At the rear of a pool robot the track turns round a wheel and, through it, drives a brush shaft. Design that wheel. Datum: the shaft's end face, outward positive.

- Shaft: 8 mm, with a flat 3 mm from its axis over the last 16 mm, tapped M4.
- Its bearing's flange ends at -16.3 mm.
- Track: inner radius 41.5 mm on the wheel, 26 teeth a turn. The teeth are 3 mm high, 6 mm thick at the root and 4.2 mm at the tip, and lie from -6.5 to 13.5 mm.
- A fixed cover begins at 14.5 mm and guides the track on the outside; this wheel must guide it on the inside.
- The track pulls on the wheel with 39 N.
- The brush takes about 0.3 N·m. If it jams, one run goes slack and the other can carry the peak pull of 100 N, which makes 4.3 N·m.
- Chlorinated water with grit; nothing should trap water or air.
- 40,000 a year.

Glass-filled polypropylene takes up almost no water, so the pitch holds, and it moulds well in thin walls.

The rim is 2.3 mm thick and carries 26 teeth, 3.1 mm high, tapering from 3.4 to 2.9 mm at the flange and about 0.4 mm thinner at the outer end. They leave play for the track's teeth and for grit. A flange on the inner side, reaching up to the track's band, stands 0.5 mm from the ends of the track's teeth and guides them.

A 2.5 mm web joins rim and hub, with six ribs against the overhung pull. Six 17 mm holes between the ribs let water through.

The hub's socket is 16 mm deep, to use the full flat, and parallel, with 0.03 mm of play all along. A draft of 0.7° would widen the play to 0.23 mm at the mouth; only the last few millimetres would bear, and on 2 mm of flat 0.3 N·m would press with 64 MPa. In the parallel socket, in normal running, 0.3 N·m presses the edge of the flat with about 8 MPa (300 / (16 x 2.65² / 3)). A full jam would bring 115 MPa, more than the material's 70 MPa, unless the slack track jumps a tooth first. That has to be tested. One M4 screw through the web holds the wheel on. The mould parts at the flange outside and at the web inside. The socket's core, which has no draft, is polished lengthwise, and an ejector sleeve pushes the hub off it.

The model, in FreeCAD:

```python
"""Idler. z points outward from the hub's inner end; the shaft's end face, the brief's datum, lies at z = 16."""

import math
import FreeCAD as App
import Part
from FreeCAD import Vector

WALL = 2.5
DRAFT = 0.7  # degrees
TRACK_BAND = 3.5
TOOTH_PITCH = 10.45
TOOTH_H = 3
WHEEL_TEETH = {"rear": 26, "drive": 29, "front": 16}
PITCH_R = {k: n * TOOTH_PITCH / math.tau for k, n in WHEEL_TEETH.items()}
WHEEL_R = {k: r - TRACK_BAND / 2 for k, r in PITCH_R.items()}
RIM_START = 6.8
RIM_END = 28.5
SHAFT_D = 8
SHAFT_FLAT = 3
SOCKET_L = 16


def lean(height, angle=DRAFT):
    return abs(height) * math.tan(math.radians(angle))


def polar(radius, angle, centre=(0, 0)):
    return centre[0] + radius * math.cos(math.radians(angle)), centre[1] + radius * math.sin(math.radians(angle))


def ring_of(radius, count, start=0, centre=(0, 0)):
    return [polar(radius, start + 360 * k / count, centre) for k in range(count)]


def polygon(points):
    return Part.Face(Part.makePolygon(points + points[:1]))


def turned(points):
    """A profile of (radius, height) points, revolved about an upright axis."""
    profile = polygon([Vector(r, 0, z) for r, z in points])
    return profile.revolve(Vector(0, 0, 0), Vector(0, 0, 1), 360)


def wedge(z, points, height, angle=DRAFT):
    """A drafted prism with sharp corners on a polygon."""
    turn = math.copysign(1, sum(a[0] * b[1] - b[0] * a[1] for a, b in zip(points, points[1:] + points[:1])))
    near = [Vector(x, y, z) for x, y in points]
    far = []
    for a, b, c in zip(near[-1:] + near[:-1], near, near[1:] + near[:1]):
        n, m = (Vector(p.y - q.y, q.x - p.x, 0).normalize() * turn for p, q in ((a, b), (b, c)))
        far.append(b + (n + m) * (lean(height, angle) / (1 + n.dot(m))) + Vector(0, 0, height))
    walls = [[near[k - 1], near[k], far[k], far[k - 1]] for k in range(len(near))]
    return Part.Solid(Part.Shell([polygon(corners) for corners in (near, far, *walls)]))


def around(shape, count, start=0):
    return [shape.rotated(Vector(0, 0, 0), Vector(0, 0, 1), start + 360 * k / count) for k in range(count)]


def holes(spots, d, z0, z1):
    return [Part.makeCylinder(d / 2, z1 - z0, Vector(x, y, z0)) for x, y in spots]


RIM_T, FLANGE_T = 2.3, 2.2


def rim_radius(wheel):
    return WHEEL_R[wheel] - TOOTH_H - 0.4


def rim(wheel, web):
    """Flange, rim and the teeth that the track drives."""
    r, root, start = WHEEL_R[wheel], rim_radius(wheel), RIM_START + FLANGE_T
    inner = root - RIM_T
    body = turned([
        (inner + lean(web - RIM_START), RIM_START),
        (r, RIM_START),
        (r, start),
        (root + lean(RIM_END - start), start),
        (root, RIM_END),
        (inner + lean(RIM_END - web), RIM_END),
        (inner, web),
    ])
    tooth = wedge(start, [(root - 0.8, -1.8), (r - 0.1, -1.45), (r - 0.1, 1.45), (root - 0.8, 1.8)], RIM_END - start)
    return body.multiFuse(around(tooth, WHEEL_TEETH[wheel])).removeSplitter()


def socket(z0, z1, play=0.03):
    """A pocket for the end of a flatted shaft, which enters at z0; without draft, the whole flat bears."""
    shaft = Part.makeCylinder(SHAFT_D / 2 + play, z1 - z0, Vector(0, 0, z0))
    return shaft.cut(Part.makeBox(10, 20, z1 - z0, Vector(SHAFT_FLAT + play, -10, z0)))


wheel = "rear"
windows = 17

root = rim_radius(wheel)
web = Part.makeCylinder(root - 1, WALL, Vector(0, 0, SOCKET_L))
hub = Part.makeCone(13 / 2 - lean(SOCKET_L), 13 / 2, SOCKET_L)
rib = wedge(SOCKET_L, [(5.5, -0.9), (root - 1, -0.9), (root - 1, 0.9), (5.5, 0.9)], RIM_START + 1 - SOCKET_L)

part = rim(wheel, SOCKET_L).multiFuse([web, hub] + around(rib, 6, 30)).removeSplitter()
part = part.cut(socket(0, SOCKET_L))
for hole in holes([(0, 0)], 4.4, SOCKET_L, RIM_END) + holes(ring_of(root * 0.62, 6), windows, SOCKET_L, RIM_END):
    part = part.cut(hole)

result = part.removeSplitter()
Part.show(result)
```
